Each upright of a stacker's mast hangs on a pin at its foot. The pin may not enter the upright, because a guide roller runs on the inside of its back. Please design the piece on the outside that takes the pin.

Datum is the upright's outer back face, flat and 121 mm wide, in weldable S355. The pin's axis is square to it, on its middle and 55 mm above the upright's lower end. The pin is 25 mm in diameter. It comes from a block whose face stands 22 mm away, and its tip stops 3 mm short of the upright.

Up to 3 mm of shim rings, 35 mm outside, must fit between your piece and the block, since both frames are welded and vary.

Worst load: 18.4 kN upward on each pin, when the lift runs against its top stop at relief pressure. With a full load it also sees 8.3 kN fore and aft. We need 600 a year.

A plain block welded to the upright's back gives the pin its seat without touching the roller's track. It is sawn from S355 flat bar, 63.5 x 19.05 mm, in lengths of 90, so sawing and one reamed hole are all the work.

The thickness comes from the 22 mm gap: 19.05 leaves 3 for the shim rings. The pin then sits 16 mm deep, and presses its hole with 18,400 / (25 × 16) = 46 MPa, which is low for S355.

The width leaves 19 mm of steel on each side of the hole, and 29 mm of the upright's back on each side of the block for the weld. The 90 mm height lengthens the weld in the direction of the pull.

The hole is reamed to 25 with a 0.5 mm lead-in at both ends. The pin itself can hold the block in line during welding.

The part in FreeCAD (millimetres):

```python
"""Foot boss. Takes the foot pin on the upright's back.

The origin is the middle of the block, on the pin's axis (y); z points up the upright. Both faces are alike, and either may lie on the upright's back, T19 / 2 from the origin.
"""

import FreeCAD as App
import Part
from FreeCAD import Vector

IN = 25.4
FAR = Vector(0, 1, 0)
T19 = 19.05
LEAD_IN = 0.5
FOOT_PIN_D = 25
FOOT_BOSS = (2.5 * IN, 90)


def block(x, y, z):
    """A box between the given limits."""
    return Part.makeBox(x[1] - x[0], y[1] - y[0], z[1] - z[0], Vector(x[0], y[0], z[0]))


def revolved(profile, at):
    """The outline [(radius, height), ...] turned about the z axis of the placement."""
    points = [Vector(r, 0, h) for r, h in profile]
    section = Part.Face(Part.makePolygon(points + points[:1]))
    solid = section.revolve(Vector(0, 0, 0), Vector(0, 0, 1), 360)
    return solid.transformed(at.toMatrix())


def fitting_bore(d, start, way, length, both_ends=True):
    """A reamed or bored hole with its lead-in."""
    r = d / 2
    end = [(r, length - LEAD_IN), (r + LEAD_IN, length)] if both_ends else [(r, length)]
    at = App.Placement(start, App.Rotation(Vector(0, 0, 1), way))
    return revolved([(0, 0), (r + LEAD_IN, 0), (r, LEAD_IN), *end, (0, length)], at)


width, height = FOOT_BOSS
boss = block((-width / 2, width / 2), (-T19 / 2, T19 / 2), (-height / 2, height / 2))
boss = boss.cut(fitting_bore(FOOT_PIN_D, Vector(0, -T19 / 2, 0), FAR, T19))

result = boss
Part.show(result)
```
